Design the board-side housing of a six-way pluggable connection at 3.5 mm pitch, 20,000 a year, flame class V0. From the middle of its mouth on the pins' plane (x along the row, y out of the mouth, z to the front), it receives a plug nose 21.1 wide and 6.8 long, from z = -1.2 to 4.4, with six ribs 2.5 wide up to 5.2; the nose's rear carries a bump 2 wide, 0.5 high above the cavity's wall, which rests between y = -2.1 and -0.65 and must hold the plug yet let go at a firm pull. Six 0.8 square pins stand at z = 0; the board's face is at z = -2, with 1.6 holes at x = ±8.5, y = -6.5; over x = ±5.5, from the mouth down to y = -6.6, the board is cut away and the cover leaves 0.8 free behind z = -2; supports under the foot take a 50 N push. The bay round it is 23 wide, and a plug turned front to back must not enter.

The bump calls for a spring, and I take it out of the housing itself, moulded in V0 polyamide. Two slits in the rear wall free a tongue 9 wide and 6.6 long, with a window 2.4 x 1.8 for the bump. Lifted by 0.5 at 5.8 from its root, about 0.75 thick, it strains by 1.5 x 0.75 x 0.5 / 5.8² = 1.7 %, which polyamide bears at each plugging. The window's upper edge lies at -0.8, 0.15 below the bump's upper end, so it rests on that flank and draws the plug home.

The cavity has 0.1 of play round the nose, and a 0.3 chamfer at the mouth catches a plug that starts aside. Five keys 0.7 wide stand in the 1.0 gaps between the ribs and meet the flat side of a reversed plug.

A 1.6 floor holds the pins in 0.72 square seats. Two 1.5 dowels place the housing on the board before soldering. At 22.6 wide it drops into its bay with 0.2 a side.

The model, in CadQuery:

```python
"""Header."""

import math

import cadquery as cq

DRAFT = 0.5
PLAY, BEVEL = 0.1, 0.2
BOARD_Z = 3.4
BOARD_T = 1
PARTS_Z = BOARD_Z + BOARD_T
WAYS, PITCH, PIN = 6, 3.5, 0.8
TERMINAL = cq.Vector(17, 83.7, 6.4)  # middle of the header's mouth, on the pins' plane: the origin of header, plug and contact
NOSE_W = 21.1
NOSE_L = 6.8
NOSE_REAR = -1.2
NOSE_FRONT = 4.4
NOSE_RIB_Z = 5.2
HEADER_W, HEADER_REAR, HEADER_FRONT = 22.6, PARTS_Z - TERMINAL.z, 6
FLOOR, FLARE, KEY_W, KEY_L, DOWEL_D, DOWEL_X, DOWEL_Y = 1.6, 0.3, 0.7, 5.5, 1.5, 8.5, -6.5
TONGUE_W = 9
TONGUE_L = 6.6
SLIT = 1
DETENT_W = 2
DETENT_Y = -0.8
EYE_L = 1.8
PIN_GRIP = 0.08


def level(z):
    return cq.Workplane("XY", origin=(0, 0, z))


def across(y):
    """A sketch plane in x and z at that height, facing down."""
    return cq.Workplane("XZ", origin=(0, y, 0))


# Body, with draft on its sides and front
depth = NOSE_L + FLOOR
inset = depth * math.tan(math.radians(DRAFT))
side = (
    cq.Workplane("YZ")
    .polyline([
        (0, HEADER_REAR),
        (0, HEADER_FRONT),
        (-depth, HEADER_FRONT - inset),
        (-depth, HEADER_REAR),
    ])
    .close()
    .extrude(HEADER_W, both=True)
)
body = (
    level(HEADER_REAR)
    .polyline([
        (-HEADER_W / 2, 0),
        (HEADER_W / 2, 0),
        (HEADER_W / 2 - inset, -depth),
        (-HEADER_W / 2 + inset, -depth),
    ])
    .close()
    .extrude(HEADER_FRONT - HEADER_REAR)
    .intersect(side)
)

# Mouth for the plug's nose
mouth = (
    across(0)
    .center(0, (NOSE_REAR + NOSE_RIB_Z) / 2)
    .rect(NOSE_W + 2 * PLAY, NOSE_RIB_Z - NOSE_REAR + 2 * PLAY)
    .extrude(NOSE_L, taper=DRAFT)
)
body = body.cut(mouth)
body = body.newObject(body.faces(">Y").val().innerWires()).edges().chamfer(FLARE)

# Keys against a reversed plug, and the pins' seats
key_z0, key_z1 = NOSE_FRONT + 2 * PLAY, NOSE_RIB_Z + 3 * PLAY
keys = (
    cq.Workplane("ZX", origin=(0, -NOSE_L, (key_z0 + key_z1) / 2))
    .rarray(PITCH, PITCH, 1, WAYS - 1)
    .rect(key_z1 - key_z0, KEY_W)
    .extrude(KEY_L, taper=DRAFT)
)
seats = (
    across(-NOSE_L)
    .rarray(PITCH, PITCH, WAYS, 1)
    .rect(PIN - PIN_GRIP, PIN - PIN_GRIP)
    .extrude(FLOOR)
)
body = body.union(keys).cut(seats)
body = body.newObject(body.faces("<Y").val().innerWires()).edges().chamfer(BEVEL)

# Sprung tongue with the detent's window, and dowels into the board
slits = (
    level(HEADER_REAR)
    .center(0, -TONGUE_L / 2)
    .rarray(TONGUE_W + SLIT, PITCH, 2, 1)
    .rect(SLIT, TONGUE_L)
    .extrude(-HEADER_REAR)
)
window = (
    level(HEADER_REAR)
    .center(0, DETENT_Y - EYE_L / 2)
    .rect(DETENT_W + 4 * PLAY, EYE_L)
    .extrude(-HEADER_REAR)
)
dowels = (
    level(HEADER_REAR)
    .pushPoints([(-DOWEL_X, DOWEL_Y), (DOWEL_X, DOWEL_Y)])
    .circle(DOWEL_D / 2)
    .extrude(-BOARD_T)
)
result = body.cut(slits).cut(window).union(dowels).faces("<Z").edges().chamfer(BEVEL)
```
